- Joins a wiper link to the lower of two balls on one crank pin.
- Lower ball: 18 mm, on a 14 mm neck. Upper ball: 16 mm, centre 17 mm higher, with a 12 mm neck between them.
- It can only be fitted from above, past the upper ball.
- Link: 2 mm steel, underside level with the lower ball's centre; eye 22 mm with four dovetails at 45°, 3 mm widening to 5.2 mm, reaching 12.2 mm from the centre.
- Foam rings, 28 x 16 x 5 mm, lie below and above. The lower rests on a face 8.5 mm under the ball's centre. The upper is pressed down by another joint's rim, 12 mm above that centre. Both should be squeezed by about 30%.
- Load: 2 kN sideways at worst; tilt up to 8°.
- Greased, with grit and salt water outside.
- 30,000 a year.

The upper ball must go right through, so the top has a 16.4 mm hole. The seat, 18.1 mm, closes in to that hole 3.8 mm above its centre, and there it stops on the 18 mm ball.

The body is acetal, injection moulded round the link's eye, where it shrinks onto the dovetails. Between ball and eye it is about 2 mm thick.

Below, four lips with a 17.5 mm mouth snap over the ball. They spread 0.25 mm each and have 1.15 mm of room inside a closed skirt. The skirt ends 5 mm below the centre, so the lower foam ring is squeezed from 5 to 3.5 mm.

On top, a rim 26 mm across rises to 8.5 mm above the centre and gives the upper foam ring the same 3.5 mm. Inside it the body stops at 5 mm, which keeps the walls fairly even for moulding.

The part in OpenSCAD (millimetres):

```openscad
// Open socket. The upper ball passes freely; the seat closes in over the lower one and stops on it.

$fn = 96;

SOCKET_D = 26;
SOCKET_TOP = 8.5;
SOCKET_BOTTOM = -5;
LOW_BALL_D = 18;
// the mouth is CATCH smaller than its ball
BALL_PLAY = 0.1;
CATCH = 0.5;
LEAD_IN = 0.4;
PASS_D = 16.4;
PASS_TO = 5;
// four lips snap over the ball inside a closed skirt
LIP_T = 1.2;
LIP_ROOT = -1;
SKIRT_T = 1.6;
SLIT_W = 1.5;
VENT = 0.6;
// four dovetails, on which the socket shrinks tight
EYE_D = 22;
KEY_NECK = 3;
KEY_W = 5.2;
KEY_TO = 12.2;
LINK_T = 2;

eps = 0.01;

function xy(corner) = [corner[0], corner[1]];
function unit(v) = v / norm(v);

// The arc of radius r that rounds corner p between its neighbours a and b.
function corner_arc(a, p, b, r, steps = 16) =
    let (
        u = unit(a - p),
        v = unit(b - p),
        half = acos(u * v) / 2,
        centre = p + unit(u + v) * r / sin(half),
        from = p + u * r / tan(half) - centre,
        start = atan2(from[1], from[0]),
        sweep = sign(cross(v, u)) * (180 - 2 * half)
    )
    [for (i = [0 : steps])
        let (angle = start + sweep * i / steps)
        centre + r * [cos(angle), sin(angle)]];

// A polygon of [x, y] or [x, y, corner radius].
module rounded(corners) {
    n = len(corners);
    polygon([for (i = [0 : n - 1])
        each len(corners[i]) == 3
            ? corner_arc(xy(corners[(i + n - 1) % n]), xy(corners[i]), xy(corners[(i + 1) % n]), corners[i][2])
            : [corners[i]]]);
}

// A half section of [radius, z] or [radius, z, corner radius], turned about z.
module revolved(profile) {
    rotate_extrude() rounded(profile);
}

module link_eye() {
    offset(r = 0.3) offset(delta = -0.3)
        offset(r = -0.3) offset(delta = 0.3) {
            circle(d = EYE_D);
            for (angle = [45, 135, 225, 315])
                rotate(angle)
                    polygon([
                        [EYE_D / 2 - 0.5, -KEY_NECK / 2], [KEY_TO, -KEY_W / 2],
                        [KEY_TO, KEY_W / 2], [EYE_D / 2 - 0.5, KEY_NECK / 2]
                    ]);
        }
}

seat = (LOW_BALL_D + BALL_PLAY) / 2;
lip = seat + LIP_T;
mouth = (LOW_BALL_D - CATCH) / 2;
rim = SOCKET_D / 2;
skirt = SOCKET_D / 2 - SKIRT_T;

module body() {
    revolved([
        [0, SOCKET_BOTTOM], [lip, SOCKET_BOTTOM], [lip + 0.03, LIP_ROOT, 0.3], [skirt - 0.03, LIP_ROOT, 0.3], [skirt, SOCKET_BOTTOM],
        [rim - 0.05, SOCKET_BOTTOM, 0.4], [rim, 0], [rim, LINK_T],
        [rim - 0.1, SOCKET_TOP, 0.4], [skirt, SOCKET_TOP], [skirt - 0.1, PASS_TO, 0.8], [0, PASS_TO]
    ]);
}

module link() {
    linear_extrude(LINK_T)
        difference() {
            circle(SOCKET_D);
            link_eye();
        }
}

// Lead-in, seat and passage for the upper ball
module cavity() {
    low = -acos(mouth / seat);
    high = acos(PASS_D / 2 / seat);
    steps = 24;
    rotate_extrude()
        polygon([
            [0, SOCKET_BOTTOM - eps],
            [(LOW_BALL_D + LEAD_IN) / 2, SOCKET_BOTTOM - eps],
            [(LOW_BALL_D + LEAD_IN) / 2, SOCKET_BOTTOM],
            for (i = [0 : steps])
                let (angle = low + (high - low) * i / steps)
                seat * [cos(angle), sin(angle)],
            [PASS_D / 2, SOCKET_TOP],
            [0, SOCKET_TOP]
        ]);
}

// the slits between the lips run on as grooves, which vent the grease
module slit() {
    rotate([90, 0, 0])
        linear_extrude(SLIT_W, center = true) {
            circle(seat + VENT);
            translate([-lip - 0.3, SOCKET_BOTTOM - eps])
                square([2 * lip + 0.6, -SOCKET_BOTTOM + eps]);
        }
}

// Moulded round a link's eye
difference() {
    body();
    link();
    cavity();
    for (angle = [45, 135])
        rotate(angle) slit();
}
```
